Please design the spacer that holds a laser cutting head 134 mm off a robot's tool flange.

Flange side, z = 0: ISO 9409-1-50-4-M6, with a 31.5 H7 recess 6 mm deep, four M6 on 50 at 45°, and a 6 mm pin at radius 25, angle 0°, standing out 6 mm. Head side, z = 134: a magnetic holder 98 mm across, with four M6 on 86 at 45°, a 6 mm pin at radius 43, angle 90°, and a 62.9 mm boss that reaches 3 mm back toward the flange.

The M6 screws into the tool flange have 10 mm heads and must go in before the holder is fitted. The wrist can load the spacer with up to 137 N·m of bending. Every gram counts against the robot's payload. Fifty a year, in fume and spatter.

Access decides the shape. The flange screws go in from the head's end, and on a 50 mm circle their 10 mm heads reach 60 mm across. A 63 mm bore passes them with 1.5 mm a side, and the same bore centres the holder's boss.

Round it a 74 mm body leaves a 5.5 mm wall. Its section modulus is 18.9 cm³, so 137 N·m gives only 7 MPa. Strength would allow less, but this is the tube between robot and nozzle, and the wall keeps it stiff. In 6061 it weighs about 0.6 kg.

It is turned and bored from bar. An 11 mm floor takes the four screws, a 4 mm spigot enters the flange's recess, and a 10 mm rim, 98 mm across, meets the holder. The pin hole at the flange is 6.1 mm. At the rim the pin has a slot, since the bore already centres the holder.

The part in build123d (millimetres):

```python
"""Head adapter."""

import math
from collections import namedtuple
from build123d import *

Holes = namedtuple("Holes", "face spots d depth kind sink pitch", defaults=("drill", None, None))
Reducer = namedtuple("Reducer", "od flange pcd n screw body depth rise out_d out_pcd out_n out_screw ratio")
WAYS = {"+X": (1, 0, 0), "-X": (-1, 0, 0), "+Y": (0, 1, 0), "-Y": (0, -1, 0), "+Z": (0, 0, 1), "-Z": (0, 0, -1)}


def facing(way, x=0, y=0, z=0):
    """The plane through a point that looks along an axis."""
    return Plane((x, y, z), x_dir=(0, 1, 0) if way[1] == "X" else (1, 0, 0), z_dir=WAYS[way])


def polar(r, angle, x=0, y=0):
    return x + r * math.cos(math.radians(angle)), y + r * math.sin(math.radians(angle))


def circle_of(pcd, n, start=0):
    return [polar(pcd / 2, start + 360 * k / n) for k in range(n)]


def stepped(z, *steps):
    """The (diameter, z) line of a turned face that starts at z and runs through steps of (diameter, end)."""
    starts = [z, *(end for _, end in steps)]
    return [point for (d, end), start in zip(steps, starts) for point in ((d, start), (d, end))]


PITCH = {3: 0.5, 4: 0.7, 5: 0.8, 6: 1, 8: 1.25, 10: 1.5, 12: 1.75, 16: 2, 20: 2.5}
TAP_DRILL = {3: 2.5, 4: 3.3, 5: 4.2, 6: 5, 8: 6.8, 10: 8.5, 12: 10.2, 16: 14, 20: 17.5}
CLEAR = {3: 3.4, 4: 4.5, 5: 5.5, 6: 6.6, 8: 9, 10: 11, 12: 13.5, 16: 18, 20: 22}
LEAD = 0.5  # lead-in of seats and spigots
FLANGE_OUT = 100
TWIST_SW = Reducer(95, 8, 84, 12, 3, 74, 22, 16, 62, 46, 8, 4, 50)
FIT = 0.04  # on the diameter: the play of a pilot, h7 in H7
DOWEL_SLOT = 2
TWIST_SEAT = 70
FLANGE_T = FLANGE_OUT - TWIST_SEAT - TWIST_SW.rise
FLANGE_PCD = 50
FLANGE_RECESS = 31.5
FLANGE_TAPS = Holes(facing("+Z", z=FLANGE_T), circle_of(FLANGE_PCD, 4, 45), 6, FLANGE_T, "tap")
FLANGE_DOWEL = Holes(FLANGE_TAPS.face, [(FLANGE_PCD / 2, 0)], 6, 7, "ream")
ADAPTER_L = 134
ADAPTER_D = 74
ADAPTER_BORE = 63
ADAPTER_FLOOR = 11
BREAKAWAY_D = 98
BREAKAWAY_PCD = 86
ADAPTER_FLANGE = 10
ADAPTER_HOLES = Holes(facing("+Z", z=ADAPTER_FLOOR), FLANGE_TAPS.spots, CLEAR[6], ADAPTER_FLOOR)
ADAPTER_DOWEL = Holes(facing("-Z"), FLANGE_DOWEL.spots, 6.1, ADAPTER_FLOOR, "ream")
ADAPTER_FLANGE_HOLES = Holes(facing("+Z", z=ADAPTER_L), circle_of(BREAKAWAY_PCD, 4, 45), CLEAR[6], ADAPTER_FLANGE)
ADAPTER_FLANGE_DOWEL = Holes(ADAPTER_FLANGE_HOLES.face, [(0, BREAKAWAY_PCD / 2)], 6, ADAPTER_FLANGE, "dowel")
DOWN = (Align.CENTER, Align.CENTER, Align.MAX)
CUT = Mode.SUBTRACT


def tap_drill(holes):
    return holes.d - holes.pitch if holes.pitch else TAP_DRILL[holes.d]


def tap_run(holes):
    """How far the tap drill goes past the thread."""
    return 3 * (holes.pitch or PITCH[holes.d])


def slot_ends(holes):
    spot = Vector(holes.spots[-1])
    return [spot + spot.normalized() * end * DOWEL_SLOT / 2 for end in (1, -1)]


def drill(*patterns):
    for holes in patterns:
        if holes.kind == "dowel":
            with BuildSketch(holes.face) as slot:
                SlotCenterPoint(holes.spots[-1], slot_ends(holes)[0], holes.d)
            extrude(slot.sketch, amount=-holes.depth, mode=CUT)
            holes = holes._replace(spots=holes.spots[:-1])
        if not holes.spots:
            continue
        with Locations(*(Location(holes.face) * Pos(x, y) for x, y in holes.spots)):
            Cylinder(holes.d / 2, holes.depth, align=DOWN, mode=CUT)
            if holes.kind == "tap":
                Cylinder(tap_drill(holes) / 2, holes.depth + tap_run(holes), align=DOWN, mode=CUT)
            if holes.kind == "bore":
                Cone(holes.d / 2, holes.d / 2 + LEAD, LEAD, align=DOWN, mode=CUT)
            if holes.sink:
                Cylinder(holes.sink[0] / 2, holes.sink[1], align=DOWN, mode=CUT)
            if holes.kind == "jig":
                with Locations((0, 0, -holes.sink[1])):
                    Cone(0, holes.sink[0] / 2, holes.sink[0] / 2 / math.tan(math.radians(59)), align=DOWN, mode=CUT)


def outline_of(outside, inside=(), edge=0.4):
    """The half section (radius, z) of a turned piece from the (diameter, z) lines of its outside and bore, with its square edges chamfered."""
    loop = [(d / 2, z) for d, z in [*outside, *(inside[::-1] or [(0, outside[-1][1]), (0, outside[0][1])])]]
    out = []
    for before, here, after in zip(loop[-1:] + loop[:-1], loop, loop[1:] + loop[:1]):
        a, b = Vector(here) - Vector(before), Vector(after) - Vector(here)
        if edge and here[0] and min(a.length, b.length) > 2.2 * edge and a.normalized().cross(b.normalized()).Z > 0.99:
            out += [tuple(Vector(here) - a.normalized() * edge)[:2], tuple(Vector(here) + b.normalized() * edge)[:2]]
        else:
            out.append(here)
    return out


def turn(outside, inside=(), edge=0.4, face=Plane.XY, mode=Mode.ADD):
    with BuildSketch(Plane(face.origin, x_dir=face.x_dir, z_dir=-face.y_dir)) as half:
        Polygon(*outline_of(outside, inside, edge), align=None)
    revolve(half.sketch, Axis(face.origin, face.z_dir), mode=mode)


def turned(lines, *patterns):
    with BuildPart() as piece:
        turn(*lines)
        drill(*patterns)
    return piece.part


HEAD_ADAPTER = (stepped(-4, (FLANGE_RECESS - FIT, 0), (ADAPTER_D, ADAPTER_L - ADAPTER_FLANGE), (BREAKAWAY_D, ADAPTER_L)), [(0, -4), (0, ADAPTER_FLOOR), *stepped(ADAPTER_FLOOR, (ADAPTER_BORE, ADAPTER_L))])

result = turned(HEAD_ADAPTER, ADAPTER_HOLES, ADAPTER_DOWEL, ADAPTER_FLANGE_HOLES, ADAPTER_FLANGE_DOWEL)
```
